- Closes the underside of a robot arm's base against water and dust (IP67, 1 m of water).
- Datum: the base's vertical axis, x forward, heights from the mounting face.
- The opening is a circle of radius 88 mm joined to a box 104 mm wide that runs back to x = −167.
- Around it is a flat land, 9 mm above the mounting face. The recess is 9.5 mm larger than the opening all round. Where circle and box meet, the opening is rounded to 20 mm and the recess to 10.5 mm; at the box's rear corners, to 6 mm and 8.4 mm.
- A rubber gasket on the land is squeezed to 0.4 mm.
- M4 threads in the land: seven on a 185 mm circle at 45° steps from x forward, none at the rear; four more at (−125, ±56.5) and (−171.5, ±35).
- Nothing may stand below the mounting face.
- It must come off for motor service.
- 400 a year.

Water at 1 m presses with about 0.01 N/mm² on 33,000 mm², or 330 N. Strength is easy. The plate's real task is to keep the gasket squeezed between screws up to 71 mm apart.

I take 3 mm mild steel, which is three times as stiff as aluminium of the same thickness. It is laser cut, so the keyhole outline needs no tool, and zinc plated against damp.

The outline overlaps the opening by 9 mm and leaves 0.5 mm to the recess wall. Eleven 4.5 mm holes run along the middle of that overlap, with 2.25 mm of metal between each hole and the edge.

Gasket, plate and a 4 mm M4 head add up to 7.4 mm. That leaves the heads 1.6 mm above the mounting face.

CAD program (CadQuery, mm):

```python
"""Bottom plate. Its underside is z = 0 here, 5.6 mm above the base's mounting face."""

import math
import cadquery as cq

CLEAR = {2.5: 2.9, 3: 3.4, 4: 4.5, 5: 5.5, 6: 6.6, 8: 9}


def ring_of(circle, count, start=0.0):
    return [(circle / 2 * math.cos(a), circle / 2 * math.sin(a)) for a in (math.radians(start + 360 * k / count) for k in range(count))]


def both_edges(spots):
    return [(x, side * y) for x, y in spots for side in (1, -1)]


BOTTOM_PLATE = 3
BOTTOM_OPENING, BOTTOM_LAP = (88, -167, 52), 9  # radius, rear end, half width
BOTTOM_SPOTS = ring_of(185, 8)[:4] + ring_of(185, 8)[5:] + both_edges([(-125, 56.5), (-171.5, 35)])


def keyhole(thickness, grow=0.0):
    """The opening under barrel and rear box."""
    r, rear, half = BOTTOM_OPENING
    box = (
        cq.Workplane("XY")
        .center((rear - grow) / 2, 0)
        .rect(grow - rear, 2 * (half + grow))
        .extrude(thickness)
        .edges("|Z")
        .fillet(6 + grow / 4)
    )
    return (
        cq.Workplane("XY")
        .circle(r + grow)
        .extrude(thickness)
        .union(box)
        .edges("|Z")
        .filter(lambda e: abs(math.hypot(e.Center().x, e.Center().y) - r - grow) < 0.01 and e.Center().x < 0)
        .fillet(20 - grow)
    )


plate = (
    keyhole(BOTTOM_PLATE, BOTTOM_LAP)
    .faces(">Z")
    .workplane(origin=(0, 0, 0))
    .pushPoints(BOTTOM_SPOTS)
    .hole(CLEAR[4])
)

result = plate
```
